Beginners drift into walls. Each corner of our quadcopter needs a guard that meets a flat wall before the blades do, at any heading; the four corners point 90° apart.

Datum: rotor axis at the pod's seam; u outward along the arm, t across, h up, in mm. The blades sweep a radius of 95.5, with their tips at about h 41 to 45. Stay within a radius of 140 and below h 65.

The pod ends at u 26.6. Each flank is open from u 6.3 outward, 2.5 above and below h 0. Two gussets stand under each opening, at u 6.5 and 12.5. Inside, each side has a slot from t 15.2 to 18.5 and h 0 to 2.3, usable to u -3.5. A boss at u 29 has its underside at h 2.2 and takes a 1.7 x 6 screw from below.

Customers swap the guard with a screwdriver. Expect slow touches. Keep it light. 240,000 a year.

With corners 90° apart, each guard must cover 45° either side of its arm. The rim covers 49.8°, at a radius of 114 mm. It is 8.5 mm wide in the middle, which leaves 10 mm to the blade tips, and it spans h 42.6 to 46.8, about level with them.

I mould it in polypropylene, which bends and comes back. To save weight the rim is slotted, and hollowed from below to a 1.4 mm skin. Two cranked spokes carry it, widest at the mould's parting line and grooved underneath. A thin lower arc ties them at the knee.

Two flat prongs, 2.2 mm thick, slide into the pod's slots and take the tilt; one screw through a bridge keeps them in. The spokes are slender, so a fast hit can still push the rim into the blades.

The model, in build123d:

```python
"""Guard."""

import math
from build123d import *

DRAFT = 2                       # degrees, outer faces
CORE_DRAFT = 0.7                # degrees, bosses and ribs
PLAY = 0.2                      # between mouldings
CLEAR_D = 2
WELL_D = 3.7
SEAT = 1.4
POD = [(0, 26.6, 24.8), (18, 26, 24.2), (25, 19.5, 18.8)]               # h, u of the end face, t of the cheek at the side corner
POD_CORNER_U, CHEEK_SLOPE = -6, 0.35
GUARD_SCREW_U = 29
GUSSETS_U = (6.5, 12.5)
RIM_R, RIM_ANGLE, RIM_W, RIM_END_W, RIM_H, RIM_T = 114, 49.8, 8.5, 3.4, 42.6, 4.2
RIM_SKIN, HOOK = 1.4, (3, 7)
TAB = (19, 12.6, 5.5, 2.5)                                          # width at the foot and on top, height, corner radius
RIM_SLOTS, RIM_LONG_SLOT = (6.5, 9.5, 12.5, 15.5), (33, 43)         # degrees
SPOKE_ROOT = [(6.5, 20.8, 6), (22, 28, 5.6)]                          # u, t, width
SPOKE_DEPTH = 2.4               # above and below the seam
SPOKE = [
    # radius, angle and h of the widest line, width, top face in and up, underside out and down
    (78, 33.6, 3.6, 4.6, 0.5, 1.8, 0.5, 1.8),
    (103.4, 29.3, 17.6, 4.2, 1, 1.2, 1.8, 1.6),
    (107.7, 29.3, 43.2, 4.2, 0.3, 0, 2.8, 0)]
BRACE_W, BRACE_T = 2.8, 2.8
SPOKE_WALL, SPOKE_GROOVE = 1.2, 0.75    # beside the groove, and its share of the depth under the widest line
PRONG_U = -3.5
PRONG_T = (15.4, 18.4)
BRIDGE_T, BRIDGE_W, BRIDGE_U = 2.2, 2.4, 31.8


def slope(degrees):
    return math.tan(math.radians(degrees))


def polar(radius, degrees):
    return radius * math.cos(math.radians(degrees)), radius * math.sin(math.radians(degrees))


def both_sides(half):
    """An outline that is symmetric about its first coordinate's zero."""
    return [*half, *((-a, b) for a, b in reversed(half))]


def both_edges(half):
    """An outline that is symmetric about its second coordinate's zero."""
    return [*half, *((a, -b) for a, b in reversed(half))]


def steps(first, last, count):
    return [first + (last - first) * k / count for k in range(count + 1)]


def inset(rings, wall, past=None):
    """The sections of the room inside a loft. With past, each section's last edge is the open rim, and the room runs so far beyond it."""
    rooms = []
    for i, ring in enumerate(rings):
        before, after, n = rings[max(i - 1, 0)], rings[min(i + 1, len(rings) - 1)], len(ring)
        axis = sum((ring[j - 1].cross(ring[j]) for j in range(n)), Vector()).normalized()
        edges = []
        for j in range(n):
            k = (j + 1) % n
            along = (ring[k] - ring[j]).normalized()
            inward = axis.cross(along)
            normal = along.cross(after[j] + after[k] - before[j] - before[k]).normalized()
            edges.append((inward, -past if past and k == 0 else wall / abs(normal.dot(inward))))
        room = []
        for j in range(n):
            (m1, d1), (m2, d2) = edges[j - 1], edges[j]
            mean, turn = (m1 + m2) / 2, (m1 - m2) / 2
            room.append(ring[j] + mean * ((d1 + d2) / 2 / mean.dot(mean)) + turn * ((d1 - d2) / 2 / (turn.dot(turn) + 0.015)))
        rooms.append(room)
    return rooms


def faceted(rings):
    """A solid with straight edges from each closed section to the next."""
    return Solid.make_loft([Wire.make_polygon(ring) for ring in rings], ruled=True)


def stack(*levels):
    """A faceted solid through outlines (h, [(x, y), ...])."""
    return faceted([[(x, y, h) for x, y in outline] for h, outline in levels])


def post(at, start, end, d, draft=CORE_DRAFT):
    """A round post, d across at the height start, that widens by its draft toward the height end."""
    wide = d + 2 * abs(end - start) * slope(draft)
    plane = Plane((*at, start), x_dir=(1, 0, 0), z_dir=(0, 0, end - start))
    return Solid.make_cone(d / 2, wide / 2, abs(end - start), plane) if draft else Solid.make_cylinder(d / 2, abs(end - start), plane)


def on_arm(angle, r, t=0.0):
    """x, y of a place on the arm that points at angle."""
    x, y = polar(1, angle)
    return r * x - t * y, r * y + t * x


def both_flanks(shape):
    return [shape, shape.mirror(Plane.XZ)]


def cheek(h, u):
    """t of the pod's cheek."""
    low, high = (POD[0], POD[1]) if h <= POD[1][0] else (POD[1], POD[2])
    return low[2] + (high[2] - low[2]) * (h - low[0]) / (high[0] - low[0]) - (u - POD_CORNER_U) * CHEEK_SLOPE


def grown(outline, by):
    """A convex outline with each side moved out."""
    return [(p.X, p.Y) for p in inset([[Vector(x, y, h) for x, y in outline] for h in (0, 1)], -by)[0]]


def spoke():
    """Six-sided bars, widest at the mould's parting."""
    rings = [[Vector(u, t + across, h) for across, h in both_sides([(w / 2 - 0.25, SPOKE_DEPTH), (w / 2, 0), (w / 2 - 0.25, -SPOKE_DEPTH)])]
             for u, t, w in SPOKE_ROOT]
    for radius, angle, h, w, inward, up, out, down in SPOKE:
        half = [(w / 2 - 0.2 * (up > 0) - 0.05, (-inward, up)), (w / 2, (0, 0)), (w / 2 - 0.45, (out, -down))]
        rings.append([Vector(*on_arm(angle, radius + a, across), h + b) for across, (a, b) in both_sides(half)])
    return faceted(rings)


def spoke_groove():
    """It runs along the underside of a spoke and up its outer face."""
    def section(w):
        return both_sides([(w / 2 - SPOKE_WALL - 0.25, 1 - SPOKE_GROOVE), (w / 2 - SPOKE_WALL + 0.1, 1.3)])
    (u0, t0, _), (u, t, w) = SPOKE_ROOT
    rings = [[Vector(a, t0 + (t - t0) * (a - u0) / (u - u0) + across, -SPOKE_DEPTH * share) for across, share in section(w) for a in [at + lean * (1 - share)]]
             for at, lean in ((GUSSETS_U[1] + 2, 0.3), (u, 0))]
    for radius, angle, h, w, _, _, out, down in SPOKE:
        rings.append([Vector(*on_arm(angle, radius + out * share, across), min(h - down * share, RIM_H)) for across, share in section(w)])
    return faceted(rings)


def guard_well():
    """The screw's head is sunk into the bridge."""
    return post((GUARD_SCREW_U, 0), BRIDGE_T - SEAT, -0.1, WELL_D - 0.2)


def rim_outline(less):
    """The crescent of the guard's rim, with its hooked ends."""
    outer, end = RIM_R - less, RIM_R - RIM_END_W + less
    angle = RIM_ANGLE - math.degrees(less / RIM_R)
    neck, tip = RIM_ANGLE - math.degrees((HOOK[0] + 2 - less) / RIM_R), RIM_ANGLE - math.degrees((HOOK[0] - less) / RIM_R)
    hook = [polar(outer, angle), polar(RIM_R - HOOK[1] + less, angle), polar(RIM_R - HOOK[1] + less, tip), polar(end, neck)]
    other = [(u, -t) for u, t in hook]
    with BuildLine() as line:
        ThreePointArc(other[0], (outer, 0), hook[0])
        Polyline(*hook)
        ThreePointArc(hook[-1], (RIM_R - RIM_W + less, 0), other[-1])
        Polyline(*other[::-1])
    return line.wire()


def rim_slots():
    slots = [[polar(RIM_R - 1.7, a + 1), polar(RIM_R - 1.7, a + 2.6), polar(RIM_R - RIM_W + 1.9 + a / 22, a + 1), polar(RIM_R - RIM_W + 1.9 + a / 22, a - 0.6)]
             for a in RIM_SLOTS]
    a, b = RIM_LONG_SLOT
    slots.append([*(polar(RIM_R - 1.3, c) for c in steps(a, b, 3)), *(polar(RIM_R - 2.5 - (b - c) / 7, c) for c in steps(b - 0.5, a - 0.5, 3))])
    return [tool for slot in slots for tool in both_flanks(stack((RIM_H - 1, slot), (RIM_H + RIM_T + 1, grown(slot, 0.1))))]


def rim_recess():
    """The rim is hollowed from below where it is wide."""
    def outline(less):
        a = SPOKE[-1][1] - 4
        with BuildLine() as line:
            outer = ThreePointArc(polar(RIM_R - less, -a), (RIM_R - less, 0), polar(RIM_R - less, a))
            inner = ThreePointArc(polar(RIM_R - RIM_W + 1.9 + less, a), (RIM_R - RIM_W + less, 0), polar(RIM_R - RIM_W + 1.9 + less, -a))
            Line(outer @ 1, inner @ 0)
            Line(inner @ 1, outer @ 0)
        return line.wire()
    return Solid.make_loft([outline(less).moved(Pos(0, 0, h)) for less, h in ((1.1, RIM_H - 0.5), (1.25, RIM_H + RIM_T - RIM_SKIN))], True)


knee, angle, h = SPOKE[0][:3]
with BuildPart() as guard:
    add(Solid.make_loft([rim_outline(less).moved(Pos(0, 0, z)) for less, z in ((0, RIM_H), (RIM_T * slope(DRAFT), RIM_H + RIM_T))], True))
    add([rim_recess(), *rim_slots()], mode=Mode.SUBTRACT)
    tab = stack(*((z, both_edges([(RIM_R - 0.6 - less - thick, w / 2), (RIM_R - 0.6 - less, w / 2)]))
                  for z, w, thick, less in ((RIM_H + RIM_T - 0.3, TAB[0], 1.7, 0), (RIM_H + RIM_T + TAB[2], TAB[1], 1.2, 0.15))))
    add(tab.fillet(TAB[3], tab.edges().group_by(Axis.Z)[-1].filter_by(lambda e: e.length < TAB[3])))
    add(both_flanks(spoke()))
    # The lower arc ties the knees of the spokes
    with BuildSketch(Plane.XZ.rotated((0, 0, 1 - angle))):
        Polygon(*((knee - 0.7 - BRACE_W / 2 + a, h - 0.2 + b)
                  for a, b in both_sides([(BRACE_W / 2 - 0.15, -BRACE_T / 2), (BRACE_W / 2, 0), (BRACE_W / 2 - 0.15, BRACE_T / 2)])), align=None)
    revolve(axis=Axis.Z, revolution_arc=2 * angle - 2)
    # Prongs plug into the pod's slots, and the bridge takes the screw
    (start_u, _, _), (root_u, root_t, _) = SPOKE_ROOT
    end, (inner, outer) = POD[0][1] + PLAY, PRONG_T
    half = [(end, cheek(0, end) + 0.3), (end - (inner - cheek(0, end) - 0.3) / CHEEK_SLOPE, inner), (PRONG_U + 1, inner), (PRONG_U, inner + 0.5),
            (PRONG_U, outer - 0.5), (PRONG_U + 1, outer),
            (start_u + 1, outer), (root_u - 2, root_t - 2.5), (root_u, root_t - 2), (end + BRIDGE_W, inner), (end + BRIDGE_W, 5), (BRIDGE_U, 2.4)]
    with BuildSketch():
        Polygon(*both_edges(half)[::-1], align=None)
        with Locations((GUARD_SCREW_U, 0)):
            Circle(CLEAR_D / 2, mode=Mode.SUBTRACT)
    extrude(amount=BRIDGE_T, dir=(0, 0, 1))
    add([guard_well(), *both_flanks(spoke_groove())], mode=Mode.SUBTRACT)

result = guard.part
```
